A crossed roller bearing sits in the cup of a rotary motor, and this part keeps its outer race there. Take the bearing's lower face as datum. The race is 86 mm across and stands 0.08 to 0.2 mm proud of the cup's face, which runs out to a 102 mm register 1.7 mm deep; the cup has room for threads 7.3 mm deep behind that face. The seal and inner race lie within 80 mm diameter and must not be touched.

Fixed winding supports come up to 5.9 mm below the datum while this part turns past them at 300 rpm. The load's 40 N m of tilt tries to pull the race out on one side, and a load hung from the cup adds 300 N. We need 800 a year, for dry indoor use.

The race must be pressed and nothing else, so the ring's bore is 80.5 mm: it bears on the outer race and clears the seal. The outside is 101.96 mm and centres in the 102 mm register. It is turned from C45 tube, which wastes less than bar, then drilled from the back and blackened.

Eight M3 on 94 mm share the load. The worst one sees 4 × 40 / (8 × 0.094) + 300 / 8, about 250 N. Tightened to 0.6 N m, each gives about 1,000 N, so the joint stays shut. I keep to that low torque because only 1.3 mm of steel remains under each head.

The ring is 4.5 mm thick, which leaves 1.4 mm to the winding supports. The heads, 3 mm high, must not eat into that, so they sit in counterbores 3.2 mm deep.

The model, in FreeCAD:

```python
"""Outer clamp ring. z = 0 is the face that presses the race, at the brief's datum; +z points down, away from the bearing."""

from math import cos, radians, sin

import FreeCAD as App
import Part
from FreeCAD import Vector

EDGE = 0.5                  # edge break and lead-in
CLEARANCE = {2.5: 2.9, 3: 3.4, 5: 5.5}
COUNTERBORE = {3: (6, 3.2), 5: (9.5, 5.5)}
SLIP = 0.04
OUTER_LAND_D = 80.5
OUTER_CLAMP_OD = 102
OUTER_CLAMP_T = 4.5
OUTER_CLAMP_PCD, OUTER_CLAMP_SCREWS = 94, 8
OUTER_CLAMP_SECTION = [(OUTER_LAND_D / 2, 0, 0.3), ((OUTER_CLAMP_OD - SLIP) / 2, 0, EDGE),
                       ((OUTER_CLAMP_OD - SLIP) / 2, OUTER_CLAMP_T, EDGE), (OUTER_LAND_D / 2, OUTER_CLAMP_T, EDGE)]


def polar(r, angle):
    return r * cos(radians(angle)), r * sin(radians(angle))


def circle_of(pcd, count, start=0):
    return [polar(pcd / 2, start + k * 360 / count) for k in range(count)]


OUTER_CLAMP_SPOTS = circle_of(OUTER_CLAMP_PCD, OUTER_CLAMP_SCREWS)


def chamfered(section):
    """The corners of a turned section, each chamfer replaced by its two ends."""
    points = []
    for k, (r, z, size) in enumerate(section):
        for near in (section[k - 1], section[(k + 1) % len(section)]):
            way = Vector(near[0] - r, 0, near[1] - z).normalize() * size
            points.append(Vector(r, 0, z) + way)
    return points


def half_section(section):
    points = chamfered(section)
    return Part.Face(Part.makePolygon(points + points[:1]))


def counterbore_hole(x, y):
    diameter, depth = COUNTERBORE[3]
    hole = Part.makeCylinder(CLEARANCE[3] / 2, OUTER_CLAMP_T + 2, Vector(x, y, -1))
    head = Part.makeCylinder(diameter / 2, depth + 1, Vector(x, y, OUTER_CLAMP_T - depth))
    return hole.fuse(head)


ring = half_section(OUTER_CLAMP_SECTION).revolve(Vector(0, 0, 0), Vector(0, 0, 1), 360)
for x, y in OUTER_CLAMP_SPOTS:
    ring = ring.cut(counterbore_hole(x, y))

result = ring
Part.show(result)
```
